The stator of a six-pole servo motor is a 60 mm stack of these sheets, and 48,000 sheets are needed a year. The stack sits in an aluminium housing bored to 100 mm H7, which must grip it without a key until the housing reaches 130 °C. Inside turns a rotor 47 mm in diameter that needs 0.5 mm of clearance; its magnets put about 0.95 T into the gap, at up to 200 Hz. Nine coils, each with 42 turns of 1.06 mm wire and two sides 60° apart, are wound in through the slot openings, one side to a slot, with 0.25 mm insulation round them and a 0.5 mm closing strip under the tooth tips.

Nine coils with one side to a slot make 18 slots. At 200 Hz eddy currents call for thin sheet, so the piece is stamped from 0.5 mm M400-50A, and 48,000 a year repay the die.

The bore is 48 mm. Teeth have parallel sides 4.4 mm apart and carry about 0.95 x 8.4 / 4.4 = 1.8 T. The slots reach a radius of 40 mm, which leaves about 85 mm² inside the insulation for 37 mm² of copper, a fill of 44%. The 2.2 mm mouth passes the wire, and tips 1.3 mm deep hold the closing strip.

The outside is stamped at 100.5 mm, and the bonded stack is ground to 100.18 to 100.20 mm. Against the widest H7 bore, 100.035 mm, a stack of 100.18 mm is 0.145 mm tight. Aluminium outgrows steel by about 0.0011 mm per kelvin at this diameter, so the grip lasts to about 150 °C. Sheets that lie up to 0.12 mm off centre need 0.24 mm off the diameter to clean up, and the stock gives at least 100.5 - 100.20 = 0.30 mm. A sheet stamped at 100.18 mm would have none to give: only 0.145 - 110 x 0.0011 = 0.02 mm could come off before the grip ended short of 130 °C.

The model, in build123d:

```python
"""Large lamination."""

import math
from build123d import *

SHIELD_T, COVER_L = 13, 60
MOUTH = 0.5  # by which the housing is wider behind the stator's seat
GLAND_H = 1.5
DOWEL_ANGLE = 225
SEAL_W = 7
SPRING_GAP = 2
SPRING_BOSS = 1.5
PLATE_SCREW_ANGLES, EARTH_ANGLE = (135, 315), 240
SLOTS = 18
LAMINATION_T = 0.5
GRIND_STOCK = 0.32  # on the stamped diameter, and ground off the bonded stack
TOOTH_TIP, SLOT_CORNER_R = 1.3, 0.65
LINER_T = 0.25
WEDGE_T = 0.5
PAPER_T = 0.18
LIP_GAP = 0.03  # between the two lips of a liner, filled by the varnish
STAGGER = 0.12  # allowed on each wall of a slot for the stacking, and filled by the varnish
PHASES = {"U": (2, 0), "V": (1, 40), "W": (0, 80)}  # tier from the bore outward, and angle of the first slot
AIR_GAP = 0.5
BAND_T = 0.3
RECEPTACLE_X = 20.5
BOX_TOP = 52
SOCKET_SCREW_X = 11.5


class Frame:
    """The sizes that differ between the frames, each given as (large, small)."""

    def __init__(self, name):
        def size(large, small):
            return large if name == "Large" else small

        self.name = name

        # Outside
        self.side = size(121, 89)
        self.flange_t = size(15.5, 11)
        self.pilot_d = size(110, 80)
        self.mount_pcd = size(145, 100)
        self.mount_d = size(10, 7)
        self.relief_d = size(96, 68)
        self.recess_d = size(47, 35)
        self.housing_l = size(112.5, 128)
        self.plate_t = size(8, 7)
        self.field = size(40.5, 27.5)  # half the width of a finned face
        self.notch = size(50.5, 34.5)  # where the 45 degree face meets the ledge; it clears the ISO 7089 washer of an M8 or M6 mounting screw
        self.fin_pitch = size(9.3, 6.2)
        self.groove_w = size(5.3, 3.2)
        self.groove_depths = size((5.5, 7, 10.5, 11), (5, 6, 8, 5.5))  # from the middle outward
        self.flat = size(54.5, 39)  # the cover's top
        self.receptacle_z = size(184, 194)
        self.seat_y = size(self.flat, BOX_TOP)
        self.power_shell = size(20, 18)
        self.bolt, self.bolt_l = size((5, 20), (4, 16))
        self.bolt_r, self.bolt_angle = size((56, 52), (42, 57))
        self.shaft_d, self.shaft_l = size((19, 50), (14, 30))
        self.shaft_limits = size((0.002, 0.015), (0.001, 0.012))  # k6
        self.key_w, self.key_l, self.keyway_h = size((6, 40, 3.5), (5, 20, 3))  # DIN 6885 A
        self.centre_tap, self.centre_l = size((6, 16), (4, 10))

        # Body
        self.stator_d = size(100, 72)
        self.front_register_d = self.stator_d - 2
        self.mouth_d = self.stator_d + MOUTH
        self.profile_bore = self.stator_d - 3.5
        self.ring_bore = self.stator_d - size(7, 6)
        self.cover_bore = self.stator_d - size(9, 6)
        self.shrink_fit = size(0.18, 0.14)
        self.diagonal_r = size(57.5, 40)
        self.lead_r = size(37, 25.5)
        self.front_boss_d = size(68, 50)
        self.rear_boss_d = size(47, 37)
        self.rear_boss_h = size(3, 1)
        self.pocket_r, self.pocket_w, self.pocket_floor = size((40, 10, 8), (29, 5, 7))

        # Bearings and seal
        self.front_bearing = size(("6204", 20, 47, 14, 28.6), ("6202", 15, 35, 11, 21.4))  # bore, outside, width, inner ring
        self.rear_bearing = size(("6203", 17, 40, 12, 24.4), ("6201", 12, 32, 10, 18.4))
        self.front_bearing_z = size(13, 12)
        self.seal_d, self.throat_d = size((35, 30), (28, 24))
        self.clip_groove_d, self.clip_t = size((19, 1.2), (14.3, 1))  # DIN 471
        self.keeper_t, self.keeper_r = size((2.5, 29), (2, 21))
        self.spring_t, self.spring_free, self.preload = size((0.5, 3.6, 100), (0.35, 3.3, 60))  # thickness, free height, and newtons in its gap
        self.keeper_screw, self.keeper_screw_l = size((4, 10), (3, 8))

        # Stator and rotor
        self.bore_d = size(48, 35)
        self.stack_z, self.stack_l = size((52.5, 60), (45, 76))
        self.tooth_w, self.slot_mouth, self.slot_bottom = size((4.4, 2.2, 40), (3.2, 2, 29.5))
        self.end_turn, self.tier_w = size((17, 5.8), (15, 3.6))
        self.turns, self.wire_d, self.coil_grams = size((42, 1.06, 83), (27, 0.95, 43))
        self.core_d, self.seat_d = size((40, 25), (28, 18))
        self.core_fit = size(0.04, 0.035)  # on the seat, which is ground to h5; the core is reamed H7 and pressed on oiled
        self.collar_d, self.rear_collar_d = size((28, 22), (21, 16))
        self.magnet_rings = size(3, 4)
        self.balance_bore = self.seat_d - size(0.03, 0.02)  # tighter than the core, since aluminium grows more than the shaft

        # Ratings
        self.stall_nm, self.peak_nm, self.rpm, self.side_load = size((3.4, 10.2, 4000, 500), (2.3, 6.8, 5000, 250))

        # Stations along the shaft
        self.shield_z = self.flange_t + self.housing_l
        self.plate_z = self.shield_z + SHIELD_T
        self.cover_z = self.plate_z + self.plate_t
        self.rear_z = self.cover_z + COVER_L
        self.seal_z = self.front_bearing_z - SEAL_W - 2.5
        self.keeper_z = self.front_bearing_z + self.front_bearing[3]
        self.spring_z = self.plate_z - SPRING_BOSS - SPRING_GAP
        self.rear_bearing_z = self.spring_z - self.rear_bearing[3]
        self.winding_end = self.stack_z + self.stack_l + self.end_turn

        self.laminations = round(self.stack_l / LAMINATION_T)
        self.slot_top = self.bore_d / 2 + TOOTH_TIP
        self.liner_top = self.slot_top + STAGGER + WEDGE_T
        self.coil_top = self.liner_top + 2 * LINER_T + LIP_GAP
        self.magnet_d = self.bore_d - 2 * (AIR_GAP + BAND_T)
        self.magnet_l = self.stack_l / self.magnet_rings
        self.front_cord_d = self.front_register_d - 2 * GLAND_H
        self.rear_cord_d = self.stator_d - 2 * GLAND_H
        self.shoulder_d = self.front_bearing[2] - size(6, 5)

        # Hole patterns
        across, up = polar(self.bolt_r, self.bolt_angle)
        self.mount_holes = [polar(self.mount_pcd / 2, 45 + 90 * k) for k in range(4)]
        self.front_bolts = [polar(self.bolt_r, self.bolt_angle + 90 * k) for k in range(4)]
        self.rear_bolts = rectangle(2 * across, 2 * up)
        self.cover_screws = rectangle(2 * up, 2 * across)
        self.plate_screws = [polar(self.diagonal_r, a) for a in PLATE_SCREW_ANGLES]
        self.keeper_screws = [polar(self.keeper_r, 90 + 120 * k) for k in range(3)]
        self.dowel = polar(self.diagonal_r, DOWEL_ANGLE)
        self.earth = polar(self.lead_r, EARTH_ANGLE)
        self.socket_screws = [(x, self.lead_r) for x in (-SOCKET_SCREW_X, SOCKET_SCREW_X)]
        self.pry_slots = [((self.field + self.notch) / math.sqrt(2), 45), (self.side / 2, 270)]  # the face's distance from the axis, and its angle
        self.receptacles = [(-RECEPTACLE_X, self.power_shell), (RECEPTACLE_X, 20)]  # power, feedback

        # Where it lies
        x, y, turn = size((0, 0, 0), (41, -171, 3.5))
        self.origin = Location((x, y, self.side / 2), (0, 0, turn)) * Plane.YZ.location

    def at(self, z, xy=(0, 0), turn=0):
        """A place on the motor, with z to the rear."""
        return self.origin * Pos(*xy, z) * Rot(0, 0, turn)

    def on_top(self, y, x=0):
        """A place over the cover, with z upward."""
        return self.origin * Pos(x, y, self.receptacle_z) * Rot(-90, 0, 0)

    def point(self, x, y, z):
        return [round(v, 4) for v in (self.origin * Pos(x, y, z)).position]

    def way(self, x, y, z):
        return [round(v, 6) for v in (self.origin * Pos(x, y, z)).position - self.origin.position]

    def tier(self, phase):
        """Inner and outer radius of a phase's end turns."""
        inner = self.coil_top + PHASES[phase][0] * (self.tier_w + 2 * PAPER_T)
        return inner, inner + self.tier_w


def polar(r, angle):
    return r * math.cos(math.radians(angle)), r * math.sin(math.radians(angle))


def rectangle(w, h):
    return [(w / 2, h / 2), (-w / 2, h / 2), (-w / 2, -h / 2), (w / 2, -h / 2)]


LARGE, SMALL = FRAMES = Frame("Large"), Frame("Small")


def rounded(corners, plane=Plane.XY):
    """A sketch through corners (x, y); a third number is that corner's radius."""
    with BuildSketch(plane) as sketch:
        Polygon(*[c[:2] for c in corners], align=None)
        for x, y, *radius in corners:
            if radius:
                fillet(sketch.vertices().sort_by_distance((x, y, 0))[0], radius[0])
    return sketch.sketch


def slot_half(f, x, inset=0):
    """Half the slot's width at x from the axis, between parallel teeth."""
    half = math.pi / SLOTS
    return x * math.tan(half) - (f.tooth_w / 2 + inset) / math.cos(half)


def slot_corners(f, top, inset=0):
    bottom, r = f.slot_bottom - inset, SLOT_CORNER_R - inset
    return [(top, -slot_half(f, top, inset)), (bottom, -slot_half(f, bottom, inset), r), (bottom, slot_half(f, bottom, inset), r), (top, slot_half(f, top, inset))]


def slot_punch(f):
    inside, mouth = f.bore_d / 2 - 1, f.slot_mouth / 2
    return [(inside, -mouth), (f.slot_top, -mouth), *slot_corners(f, f.slot_top), (f.slot_top, mouth), (inside, mouth)]


def make_lamination(f):
    with BuildPart() as lamination:
        with BuildSketch():
            Circle((f.stator_d + f.shrink_fit + GRIND_STOCK) / 2)
            Circle(f.bore_d / 2, mode=Mode.SUBTRACT)
            with PolarLocations(0, SLOTS):
                add(rounded(slot_punch(f)), mode=Mode.SUBTRACT)
        extrude(amount=LAMINATION_T)
    return lamination.part


L, S = FRAMES


def both(make, *sizes):
    return {f: make(f, *sizes) for f in FRAMES}


lamination = both(make_lamination)

result = lamination[L]
```
